A worm that turns a robot's thumb runs in an 11.01 mm bore in a bracket, and this flange closes the bore, carries the gearmotor and supports the worm's near end, all on one axis. The bracket's outer face is the datum: M1.6 threads lie 9.6 mm to each side of the axis, and a thrust bearing of 10 mm outside diameter must find its seat 1.5 mm inside that face, pushing outward with up to 360 N. The worm's bronze bush, 7.04 mm outside and 3 mm long, is pressed in and starts level with the bearing's seat. The gearmotor has a 16 mm head, a pilot 7 mm across and 1.4 mm long, and two M1.6 threads on an 11 mm circle, and gives up to 0.35 N m; production is 150 a year.

Motor, bush and bracket bore have to line up, so one straight bore of 7.01 mm takes both the bush and the motor's pilot. Their lengths, 3 and 1.4 mm, plus 0.1 mm between them set the overall depth at 4.5 mm. Of this, 1.5 mm is a spigot that fits the bracket with 0.02 mm of play and whose end is the bearing's seat. The plate outside is 3 mm thick.

I mill it from 7075, since little metal is left round the holes. The motor's screws go in from the worm's side. Their heads sink into 3.1 mm counterbores with 1.3 mm of plate beneath, and only 0.4 mm remains between a counterbore and the main bore, and 0.3 mm between it and the plate's edge.

Two ears carry the M1.6 screws to the bracket, which share the thrust at 180 N each. At 9.6 mm from the axis, their 3 mm heads just clear the 16 mm gearhead.

The model, in FreeCAD:

```python
"""Motor flange. z runs along the worm toward the motor, from the middle of the wheel that it drives; the bracket's outer face is at z = 11.1."""

import math
import FreeCAD as App
import Part
from FreeCAD import Vector

SLIP = 0.01
PIN = 3
SHAFT = 5
LEAD_IN = 0.3
CLEAR = {1.6: 1.8, 2: 2.2, 2.2: 2.4, 2.5: 2.7, 3: 3.4}  # clearance holes
GEARMOTORS = {"Finger": (16, 14, 15.6, 40, 13, 2), "Rotation": (16, 14, 15.6, 40, 11, 1.6), "Swing": (14, 17, 12, 43, 11, 1.6)}
PILOT = 7
WORM_SPAN = (-4.8, 5.6)
THRUST_BEARINGS = {"Far": (PIN, 8, 3.5), "Near": (SHAFT, 10, 4)}  # F3-8M and F5-10M: bore, outside, height
NEAR_FACE = WORM_SPAN[1] + THRUST_BEARINGS["Near"][2]
MOTOR_WALL = (8.6, 11.1)
MOTOR_FACE = 14.1
WORM_BORE = 11
FLANGE_EAR, FLANGE_HALF, FACE_SCREW_SEAT, MOTOR_TURN = 9.6, 5.8, 12.8, 45


def belt(z, *rounds):
    """The outline at height z that runs anticlockwise round circles (a, b, r)."""
    runs = []
    for (a, b, r), (c, d, s) in zip(rounds, rounds[1:] + rounds[:1]):
        p, q = Vector(a, b, z), Vector(c, d, z)
        angle = math.atan2(d - b, c - a) + math.asin((r - s) / (q - p).Length) - math.pi / 2
        out = Vector(math.cos(angle), math.sin(angle), 0)
        runs.append((p + out * r, q + out * s, out, q, s))
    edges = []
    for (start, end, out, centre, r), following in zip(runs, runs[1:] + runs[:1]):
        middle = centre + (out + following[2]).normalize() * r
        edges.append(Part.LineSegment(start, end).toShape())
        edges.append(Part.Arc(end, middle, following[0]).toShape())
    return Part.Face(Part.Wire(edges))


def polar(radius, angle, about=(0, 0)):
    return about[0] + radius * math.cos(math.radians(angle)), about[1] + radius * math.sin(math.radians(angle))


def rod(a, b, d, z0, z1):
    """A cylinder along z."""
    return Part.makeCylinder(d / 2, z1 - z0, Vector(a, b, z0))


FLANGE_SCREWS = [(0, way * FLANGE_EAR) for way in (-1, 1)]
MOTOR_SCREWS = [polar(GEARMOTORS["Swing"][4] / 2, angle) for angle in (90 - MOTOR_TURN, 270 - MOTOR_TURN)]
ears = FLANGE_SCREWS
ear_radius = 1.8
ear_hole = CLEAR[1.6]

spigot = (WORM_BORE - SLIP) / 2
lead_in = Part.makeCone(spigot - LEAD_IN, spigot, LEAD_IN, Vector(0, 0, NEAR_FACE))
barrel = rod(0, 0, 2 * spigot, NEAR_FACE + LEAD_IN, MOTOR_WALL[1])
# The seams lie in a screw seat, which cuts them away
for shape in (lead_in, barrel):
    shape.rotate(Vector(0, 0, 0), Vector(0, 0, 1), 90 - MOTOR_TURN)

corner = FLANGE_HALF - 2
plate = belt(
    MOTOR_WALL[1],
    (*ears[0], ear_radius), (corner, -corner, 2), (corner, corner, 2),
    (*ears[1], ear_radius), (-corner, corner, 2), (-corner, -corner, 2),
).extrude(Vector(0, 0, MOTOR_FACE - MOTOR_WALL[1]))
flange = plate.multiFuse([barrel, lead_in]).removeSplitter()

# Pilot bore, with a lead-in at the motor's face
pilot = (PILOT + SLIP) / 2
flange = flange.cut(rod(0, 0, 2 * pilot, NEAR_FACE, MOTOR_FACE))
flange = flange.cut(Part.makeCone(pilot, pilot + LEAD_IN, LEAD_IN, Vector(0, 0, MOTOR_FACE - LEAD_IN)))

for centre in ears:
    flange = flange.cut(rod(*centre, ear_hole, NEAR_FACE, MOTOR_FACE))
for centre in MOTOR_SCREWS:
    flange = flange.cut(rod(*centre, 3.1, NEAR_FACE, FACE_SCREW_SEAT))
    flange = flange.cut(rod(*centre, CLEAR[1.6], NEAR_FACE, MOTOR_FACE))

result = flange
Part.show(result)
```
